Top and sides of a laboratory shaker's case. Spills land on it while four moving posts pass through it. Origin: middle of the deck's top; x right, y rearward.

Requirements:
- Posts at (±90, ±125), hexagonal, 15.9 mm across flats. Each travels round a 30 mm circle and must not touch.
- Each post has a 90 mm round drip guard, its underside 10 mm above the deck.
- Pan below: side faces at x ±246.5, with M6 threads at y ±190, 62 mm below the deck's top. Its end walls' outer faces are at y -248.3 and +242; its underside is 79 mm down.
- A front panel, 496 wide, starts at y -250.5.
- One M4 earth stud at (-215, 212).
- Water on the deck must not run into the case. Wiped with 70% ethanol.
- Large press dies are not affordable at 1,000 a year.

One sheet of 1.21 mm DC01 steel, turret-punched, folded and powder-coated, forms deck and sides without a large die. The sides reach down to the pan's underside and have 7 mm holes for the M6 screws.

A post's corner sweeps 15 + 9.2 = 24.2 mm from its centre. The openings are 54 mm across, which leaves 2.8 mm. Each has a formed rim 4.8 mm high with a sloping flank, so water on the deck runs round it; 5.2 mm remains below the drip guard. The guard still overlaps the opening by 45 - 15 - 27 = 3 mm at the worst point.

The front and rear edges turn down 8 mm outside the pan's end walls, so water drips off instead of creeping in. These flanges stop short of the sides, with reliefs at the corners, so that the folds don't tear.

CAD program (CadQuery, mm):

```python
"""Cover. Here z counts up from the bench, 89 mm below the deck's top; x and y are as in the brief."""

import cadquery as cq

WIDTH = 496
DEPTH = 500
FLOOR_Z, DECK_Z = 10, 89
COVER_T, COVER_R = 1.21, 1.2
SIDE_SCREW_YS, SIDE_SCREW_Z, SIDE_HOLE = (-190, 190), 27, 7
EAVES, EAVES_HALF, EAVES_RELIEF = 8, 242.5, (1.5, 3)  # the deck's front and rear edges turn down outside the pan's walls
OPENING_D, RIM_D, RIM_H = 54, 62, 4.8  # raised openings for the posts
COVER_STUD = (-215, 212)
STUD_D = 4
POST_X = 90
POST_Y = 125
POSTS = [(x, y) for x in (-POST_X, POST_X) for y in (-POST_Y, POST_Y)]


def revolved(outline):
    """A solid of revolution about z, from (radius, z) corners."""
    return cq.Workplane("XZ").polyline(outline).close().revolve(360, (0, 0, 0), (0, 1, 0))


def folded(plane, half, low, high, t, r, length):
    """Sheet of thickness t and inner radius r, folded down from high to low at both outer faces, half from the middle."""
    outer = r + t
    return (
        cq.Workplane(plane)
        .moveTo(half, low)
        .lineTo(half, high - outer)
        .tangentArcPoint((-outer, outer))
        .lineTo(-half + outer, high)
        .tangentArcPoint((-outer, -outer))
        .lineTo(-half, low)
        .lineTo(-half + t, low)
        .lineTo(-half + t, high - outer)
        .tangentArcPoint((r, r))
        .lineTo(half - outer, high - t)
        .tangentArcPoint((r, -r))
        .lineTo(half - t, low)
        .close()
        .extrude(length / 2, both=True)
    )


side, end = WIDTH / 2, DEPTH / 2
rim = revolved([(0, 0), (RIM_D / 2 + RIM_H, 0), (RIM_D / 2, RIM_H), (0, RIM_H)])

cover = folded("XZ", side, FLOOR_Z, DECK_Z, COVER_T, COVER_R, DEPTH)
relief = (
    cq.Workplane("XY", origin=(0, 0, DECK_Z))
    .pushPoints([(0, -end), (0, end)])
    .box(2 * (EAVES_HALF + EAVES_RELIEF[0]), 2 * EAVES_RELIEF[1], 2 * EAVES)
)
cover = cover.cut(relief)
cover = cover.union(folded("YZ", end, DECK_Z - EAVES, DECK_Z, COVER_T, COVER_R, 2 * EAVES_HALF))

for x, y in POSTS:
    cover = cover.union(rim.translate((x, y, DECK_Z)))
    cover = cover.cut(rim.translate((x, y, DECK_Z - COVER_T)))

cover = (
    cover.copyWorkplane(cq.Workplane("XY", origin=(0, 0, DECK_Z + RIM_H)))
    .pushPoints(POSTS)
    .hole(OPENING_D)
    .pushPoints([COVER_STUD])
    .hole(STUD_D)
)
cover = (
    cover.copyWorkplane(cq.Workplane("YZ", origin=(side, 0, 0)))
    .pushPoints([(y, SIDE_SCREW_Z) for y in SIDE_SCREW_YS])
    .hole(SIDE_HOLE)
)

result = cover
```
